This is the upper half of a beam that clamps two rotor arms to a spraying drone. Datum: beam centre at arm-axis height; x across, y outboard, z up; mm.

- Arms: 45 tubes through (±115, 0), 39° from x towards +y, starting 25 inboard. Each rotor lifts 540 N, 880 further out.
- Lower half below z=0: M5 screws 19 inboard and 46 outboard along each arm, 31 either side; 8 mm pins at (±55, 10), (±76, -48).
- Side beams at x=±137: M8 at y -60, -76, z 8.5; 8 mm pins at y -51, -85, z 16.5, 3.6 kN each.
- Top, z=31: M5 at (±38, -6), (±38, -44), (±120, -36). On each arm's line, M4 20 inboard and 26 outboard, and a 5 mm locating pin 3 outboard.
- Cables: 34 openings at (0, 18), (±50, -56), z=0; 10 holes at (±68, -2), top.
- Outdoors; 20,000 yearly.

Many bosses and two angled seats in one shell, 20,000 times a year, call for die casting in A380. The roof is 3 mm thick, and everything inside draws downward with draft.

The tube bears on 7 mm ribs at 19 inboard and 38.5 and 51 outboard, not on the whole shell. The rotor levers over the outer rib: 540 x (880 + 19) / 70 = 6.9 kN upward. A crown 2 mm high thickens the roof there, and the M5 bosses stand close beside it.

The shell stops 0.5 mm short of the split, so the screws grip the tubes before the halves can touch.

The end faces are pads about 9 mm thick, formed square by slides. They give the M8 screws about 9 mm of thread. The pins sit in the same pads: 3,600 N on 8 x 9 mm is 50 MPa. Threads and pin holes are finished in a jig after casting.

The part in CadQuery (millimetres):

```python
"""Upper crossbeam."""

import math
import cadquery as cq

SIDES = (1, -1)
UP, DOWN = (0, 0, 1), (0, 0, -1)
CAST_DRAFT = 1.5
CORE_DRAFT = 2
PITCH = {4: 0.7, 5: 0.8, 8: 1.25}
TAP_DRILL = {4: 3.3, 5: 4.2, 8: 6.8}
PIN_PRESS = 0.03
ROOT_X = 115
ARM_ANGLE = 39
ARM_D = 45
BEAM_H, BEAM_WALL, BEAM_FLANK, BEAM_GAP, CROWN_H = 31, 3, 4, 0.5, 2
BEAM_OUT, BEAM_IN, BEAM_EAR, BEAM_END = 18, -56, -96, 137
LUG_END, LUG_HALF, TUBE_START = 55, 40, -25
ROOT_BOLTS_R, ROOT_BOLTS_V, ROOT_BOSS_D = (-19, 46), 31, 16
ROOT_RIBS, ROOT_RIB_T = (-19, 38.5, 51), 7  # the tube bears on these ribs
BEAM_WINDOW_D, SOCKET_X, ROOF_HOLE, ROOF_HOLE_D = 34, 50, (68, -2), 10
DECK_SCREWS = [(s * 38, y) for s in SIDES for y in (-44, -6)]
END_SCREW, END_SCREWS_Y, END_SCREW_Z, END_PAD_Y, END_PAD_H, END_PAD_T = 8, (-60, -76), 8.5, -38, 26, 9
END_PINS_Y = (-51, -85)
END_PIN_Z = 16.5
CLOCK_PIN_D, CLOCK_PIN_L = 5, 12  # it sets an arm's reach and roll before the shells close
SHEAR_PINS, SHEAR_PIN_D, SHEAR_PIN_L = [(55, BEAM_OUT - 8), (76, BEAM_IN + 8)], 8, 20  # they make the two shells bend as one beam
POST_AT = (3, 0)
POST_EARS = 23

height, roof = BEAM_H - BEAM_GAP, BEAM_H - BEAM_WALL


def polar(r, angle, centre=(0, 0)):
    return centre[0] + r * math.cos(math.radians(angle)), centre[1] + r * math.sin(math.radians(angle))


def at_root(r, v, s=1):
    """A place on the crossbeam, r along the arm and v across it."""
    x, y = polar(v, ARM_ANGLE + 90, polar(r, ARM_ANGLE, (ROOT_X, 0)))
    return s * x, y


def mirrored(points):
    """The whole outline from its right half."""
    return [*points, *[(-x, y, r) for x, y, r in reversed(points)]]


def outline(points, z, inset=0):
    """A polygon at height z; a point's third number is its corner radius. inset moves every side inward."""
    spots, radii = [cq.Vector(p[0], p[1], 0) for p in points], [p[2] if len(p) > 2 else 0 for p in points]
    if sum(a.cross(b).z for a, b in zip(spots, spots[1:] + spots[:1])) < 0:
        spots, radii = spots[::-1], radii[::-1]
    bends = []
    for before, at, after, radius in zip(spots[-1:] + spots, spots, spots[1:] + spots[:1], radii):
        a, b = (at - before).normalized(), (after - at).normalized()
        turn = math.atan2(a.cross(b).z, a.dot(b))
        inward, way = cq.Vector(0, 0, 1).cross(a + b).normalized(), math.copysign(1, turn)
        corner = at + inward * (inset / math.cos(turn / 2))
        radius = max(radius - inset * way, 0) if radius else 0
        reach = radius * abs(math.tan(turn / 2))
        middle = corner + inward * (way * radius * (1 / math.cos(turn / 2) - 1))
        bends.append([(p.x, p.y) for p in ((corner - a * reach, middle, corner + b * reach) if radius else (corner,))])
    sketch = cq.Workplane("XY", origin=(0, 0, z)).moveTo(*bends[-1][-1])
    for bend in bends:
        sketch = sketch.lineTo(*bend[0])
        if len(bend) > 1:
            sketch = sketch.threePointArc(bend[1], bend[2])
    return sketch.close()


def hanging(points):
    """A rib or boss from the roof down to the split; it narrows by the draft."""
    return outline(points, roof).extrude(roof - BEAM_GAP, taper=CAST_DRAFT).mirror("XY", (0, 0, roof))


def rod(d, start, way, length, draft=0):
    """A round boss or hole; it narrows by the draft."""
    if draft:
        return cq.Solid.makeCone(d / 2, d / 2 - length * math.tan(math.radians(draft)), length, cq.Vector(*start), cq.Vector(*way))
    return cq.Solid.makeCylinder(d / 2, length, cq.Vector(*start), cq.Vector(*way))


def turned(profile, at, way):
    """The (radius, depth) profile revolved about a hole's axis, which lies along x or z."""
    cutter = cq.Workplane("XZ").polyline(profile).close().revolve(360, (0, 0), (0, 1))
    return cutter.val().moved(cq.Location(cq.Plane(at, (0, 1, 0), way)))


def hole(at, way, d, depth):
    r = d / 2
    return turned([(0, -0.5), (r, -0.5), (r, depth), (0, depth + 0.6 * r)], at, way)


def tapped(at, way, size, depth):
    r, end = TAP_DRILL[size] / 2, depth + 3 * PITCH[size]
    return turned([(0, -0.5), (size / 2, -0.5), (size / 2, depth), (r, depth), (r, end), (0, end + 0.6 * r)], at, way)


def group(solids):
    return cq.Workplane("XY").newObject(solids)


ROOT_BOLTS = [at_root(r, k * ROOT_BOLTS_V, s) for s in SIDES for r in ROOT_BOLTS_R for k in SIDES]
HANDLE_SCREW = at_root(ROOT_BOLTS_R[0], -ROOT_BOLTS_V)
POST_SCREWS = [at_root(POST_AT[0] + k * POST_EARS, POST_AT[1], s) for s in SIDES for k in SIDES]
SHELL_HOLES = [
    *[tapped((s * BEAM_END, y, END_SCREW_Z), (-s, 0, 0), END_SCREW, END_PAD_T + 3.5) for s in SIDES for y in END_SCREWS_Y],
    *[hole((s * x, y, BEAM_GAP), UP, SHEAR_PIN_D, SHEAR_PIN_L / 2) for s in SIDES for x, y in SHEAR_PINS],
    *[hole((s * BEAM_END, y, END_PIN_Z), (-s, 0, 0), SHEAR_PIN_D, END_PAD_T + 2) for s in SIDES for y in END_PINS_Y],
]
UPPER_SHELL_HOLES = [
    *SHELL_HOLES,
    *[tapped((x, y, BEAM_GAP), UP, 5, BEAM_H + 2 if y == HANDLE_SCREW[1] else 20) for x, y in ROOT_BOLTS],
    *[tapped((x, y, BEAM_H), DOWN, 5, 10) for x, y in DECK_SCREWS],
    *[tapped((x, y, BEAM_H), DOWN, 4, 10) for x, y in POST_SCREWS],
    *[hole((*at_root(*POST_AT, s), BEAM_H), DOWN, CLOCK_PIN_D - PIN_PRESS, CLOCK_PIN_L) for s in SIDES],
]

# The seats of the two tubes and the cable windows, which lie on the split.
windows = [
    *[rod(ARM_D, (*at_root(TUBE_START - 1, 0, s), 0), (s * polar(1, ARM_ANGLE)[0], polar(1, ARM_ANGLE)[1], 0), LUG_END - TUBE_START + 4) for s in SIDES],
    rod(BEAM_WINDOW_D, (0, BEAM_OUT + 3, 0), (0, -1, 0), 10),
    *[rod(BEAM_WINDOW_D, (s * SOCKET_X, BEAM_IN - 3, 0), (0, 1, 0), 10) for s in SIDES],
]

# The square faces on which the side beams bear, from inside the wall out.
end_pads = (
    cq.Workplane("XY", origin=(BEAM_END - 1.5, BEAM_EAR + 5, BEAM_GAP))
    .box(1.5, END_PAD_Y - BEAM_EAR - 5, END_PAD_H - BEAM_GAP, centered=False)
    .mirror("YZ", union=True)
)

nose = (BEAM_OUT - polar(LUG_HALF, ARM_ANGLE)[0]) / polar(1, ARM_ANGLE)[1]
flank = (BEAM_END - at_root(0, -LUG_HALF)[0]) / polar(1, ARM_ANGLE)[0]
plan = mirrored([(*at_root(nose, LUG_HALF), 20), (*at_root(LUG_END, LUG_HALF), 9), (*at_root(LUG_END, -LUG_HALF), 9), (*at_root(flank, -LUG_HALF), 2),
                 (BEAM_END, BEAM_EAR, 5), (102, BEAM_EAR, 6), (86, BEAM_IN, 6)])
r0, r1, v0, v1 = ROOT_BOLTS_R[1] - ROOT_BOSS_D / 2, LUG_END - BEAM_WALL / 2, ROOT_BOLTS_V - ROOT_BOSS_D / 2, LUG_HALF - BEAM_WALL / 2
corner_boss = [(r0, v0, 6), (r1, v0, 0), (r1, v1, 7.5), (r0, v1, 0)]

inside = cq.Workplane("XY")
for r in ROOT_RIBS:
    a0, a1 = r - ROOT_RIB_T / 2, min(r + ROOT_RIB_T / 2, LUG_END - 1)
    inside = inside.union(hanging([at_root(a, v) for a, v in ((a1, ROOT_BOLTS_V), (a0, ROOT_BOLTS_V), (a0, -ROOT_BOLTS_V), (a1, -ROOT_BOLTS_V))]))
for k in SIDES:
    inside = inside.union(rod(ROOT_BOSS_D - 1, (*at_root(ROOT_BOLTS_R[0], k * ROOT_BOLTS_V), roof), DOWN, roof - BEAM_GAP, CAST_DRAFT))
    inside = inside.union(hanging([(*at_root(r, k * v), radius) for r, v, radius in corner_boss]))
x0, x1, y0, y1 = BEAM_END - END_PAD_T - 0.4, BEAM_END - BEAM_WALL / 2, BEAM_EAR + BEAM_WALL / 2, END_PINS_Y[0] + 6.5
inside = inside.union(hanging([(x0, y0), (x1, y0, 3.5), (x1, y1 + 9), (x0, y1, 4)]))
x, y = at_root(ROOT_BOLTS_R[0], ROOT_BOLTS_V)
inside = inside.union(hanging([(x - 7.2, y), (x, y), (x, BEAM_OUT - 1.5), (x - 7.2, BEAM_OUT - 1.5)]))
for x, y in SHEAR_PINS:
    wall, free = y + math.copysign(6.5, y), y - math.copysign(8, y)
    inside = inside.union(hanging([(x - 8, wall), (x + 8, wall), (x + 8, free, 7), (x - 8, free, 7)]))
inside = inside.union(group([rod(11, (x, y, roof), DOWN, 4.5, 4) for x, y in DECK_SCREWS + POST_SCREWS if x > 0]))
inside = inside.union(rod(11, (*at_root(*POST_AT), roof), DOWN, roof - ARM_D / 2 - 0.3, 4))
inside = inside.mirror("YZ", union=True)

piece = outline(plan, BEAM_GAP).extrude(height, taper=CAST_DRAFT).faces(">Z").edges().fillet(2)
piece = piece.cut(outline(plan, BEAM_GAP, inset=BEAM_FLANK).extrude(height - BEAM_WALL, taper=CORE_DRAFT))
for s in SIDES:
    band = [(*at_root(r, v, s), 3) for r, v in ((ROOT_RIBS[1] - 4, -21), (LUG_END - 1, -21), (LUG_END - 1, 21), (ROOT_RIBS[1] - 4, 21))]
    piece = piece.union(outline(band, BEAM_H - 2.5).extrude(CROWN_H + 2.5, taper=10))  # it bears the arm's lift
piece = piece.union(inside).union(end_pads)

shear_cores = [rod(SHEAR_PIN_D - 0.5, (s * x, y, BEAM_GAP), UP, roof - 2, CORE_DRAFT) for s in SIDES for x, y in SHEAR_PINS]
piece = piece.cut(group([*windows, *shear_cores]))
piece = piece.cut(group([rod(ROOF_HOLE_D, (s * ROOF_HOLE[0], ROOF_HOLE[1], roof), UP, BEAM_WALL, 5) for s in SIDES]))
for x, y in ROOT_BOLTS:
    piece = piece.cut(group([
        rod(3.9, (x, y, BEAM_GAP), UP, 16, CAST_DRAFT),
        rod(3.9 if y == HANDLE_SCREW[1] else 9, (x, y, BEAM_H), DOWN, BEAM_H - 18, CORE_DRAFT),
    ]))

result = piece.cut(group(UPPER_SHELL_HOLES))
```
